In a cleanroom axis, a roller with a 10 mm bore holds down a thin steel strip, and it needs a fixed axle that can be dropped in from above together with the roller. From the middle of the roller, its two ball bearings (6 x 13 x 5) end at ±83.5 mm; brackets begin at ±85 and are 12 wide, each with an open slot 6.2 wide whose flat floor lies 1.5 below the axis, and an M3 thread at ±91. The strip pushes up with about 17 N, and 800 axles are needed a year.

Seventeen newtons hardly load a 6 mm axle, so assembly shapes it. The middle is 8 mm in diameter and ends in shoulders at ±78.3 mm, 0.2 mm short of each inner ring. Once both bearings are pressed into the roller, the axle is trapped, and the set goes in as one piece. The roller's bore clears the 8 mm part by 1 mm all round.

Outside the bearings, each end has two flats, 3 mm apart. The lower one lies on the slot's floor and sets the height; the upper one takes the screw head. A 3.4 mm hole at ±91 mm passes the M3 screw, which also stops the axle turning.

I turn it from 303 stainless, which cuts well and needs no coating that could flake. The flats are milled and the bearing seats ground.

CAD program (OpenSCAD, mm):

```openscad
// Pressing axle. It lies along z, with z = 0 in the middle of the roller; x points up, out of the slots.

$fn = 96;
eps = 0.01;

PAD_HOLE_Y = 91;
BRACKET_W = 12;
ROLLER_GAP = 1.5;
ROLLER_PLAY = 0.2;
ROLLER_BEARING_W = 5;
AXLE_D = 6;
AXLE_BAR = 8;
AXLE_FLATS = 3;  // the flat ends lie in open slots of the brackets
AXLE_SEAT = 10;
AXLE_SCREW = BRACKET_W / 2;
AXLE_SCREW_HOLE = 3.4;
PRESS_Y = PAD_HOLE_Y - BRACKET_W / 2;  // the pressing rollers reach past both edges of the strip
LEAD_IN = 0.5;
BOTH = [-1, 1];

cheek = PRESS_Y;

// From the middle to the shoulder, to the flats and to the end.
shoulder = cheek - ROLLER_GAP - ROLLER_BEARING_W - ROLLER_PLAY;
flats = cheek - ROLLER_GAP + LEAD_IN;
end = cheek + AXLE_SEAT;

r = AXLE_D / 2;
half = [
    [0, end],
    [r - LEAD_IN, end],
    [r, end - LEAD_IN],
    [r, shoulder],
    [AXLE_BAR / 2, shoulder]
];

function flipped(half) = [for (i = [len(half) - 1 : -1 : 0]) [half[i][0], -half[i][1]]];

module rod() {
    rotate_extrude()
        polygon(concat(half, flipped(half)));
}

// The two flats at the upper end.
module flat_cuts() {
    for (t = [0, 180])
        rotate([0, 0, t])
            translate([AXLE_FLATS / 2, -AXLE_D, flats])
                cube([AXLE_D, 2 * AXLE_D, end - flats + eps]);
}

module axle_holes() {
    for (s = BOTH)
        translate([0, 0, s * (cheek + AXLE_SCREW)])
            rotate([0, 90, 0])
                cylinder(d = AXLE_SCREW_HOLE, h = AXLE_FLATS + 2 * eps, center = true);
}

difference() {
    rod();
    flat_cuts();
    mirror([0, 0, 1]) flat_cuts();
    axle_holes();
}
```
